The bed of a heat press is drawn out by a bar across the front of its drawer. The bar is a stainless tube, 32 mm outside and 29 mm inside, 268 mm long. It hangs between two 3 mm drawer cheeks whose inner faces are 284 mm apart, each with a clearance hole for an M6 x 12 screw on the tube's axis. Design the end piece that joins tube and cheek. It takes about 150 N from a hard pull, is handled all day and stays in view. With two to a machine, 800 are needed yearly.

Hands wear off paint, and the tube beside it is stainless, so this piece is turned from stainless steel 304 bar and polished.

A flange 32 mm across continues the tube's outside without a step. It is 8 mm thick, because the tube is 16 mm shorter than the room between the cheeks. Its outer edge has a 1 mm chamfer. Behind it a spigot 28.6 mm across and 12 mm long enters the 29 mm bore with 0.2 mm a side, close enough not to rattle and loose enough to push in by hand. A chamfer leads it in.

An M6 thread runs right through the 20 mm length, which is simpler to tap than a blind hole. After the 3 mm cheek the screw has 9 mm of thread, one and a half diameters. The screws hold the two plugs to the cheeks and the tube is trapped between their flanges, so it needs no weld or glue.

The model, in CadQuery:

```python
"""Pull plug."""

import cadquery as cq

PULL_D = 32
PULL_WALL = 1.5
PLUG_T = 8
PLUG_L = 12
PLUG_D = PULL_D - 2 * PULL_WALL - 0.4

plug = (
    cq.Workplane("XY")
    .circle(PULL_D / 2)
    .extrude(PLUG_T)
    .faces("<Z")
    .edges()
    .chamfer(1)
    .faces(">Z")
    .workplane()
    .circle(PLUG_D / 2)
    .extrude(PLUG_L)
    .faces(">Z")
    .edges()
    .chamfer(1)
    .faces(">Z")
    .workplane()
    .hole(6)
)

result = plug
```
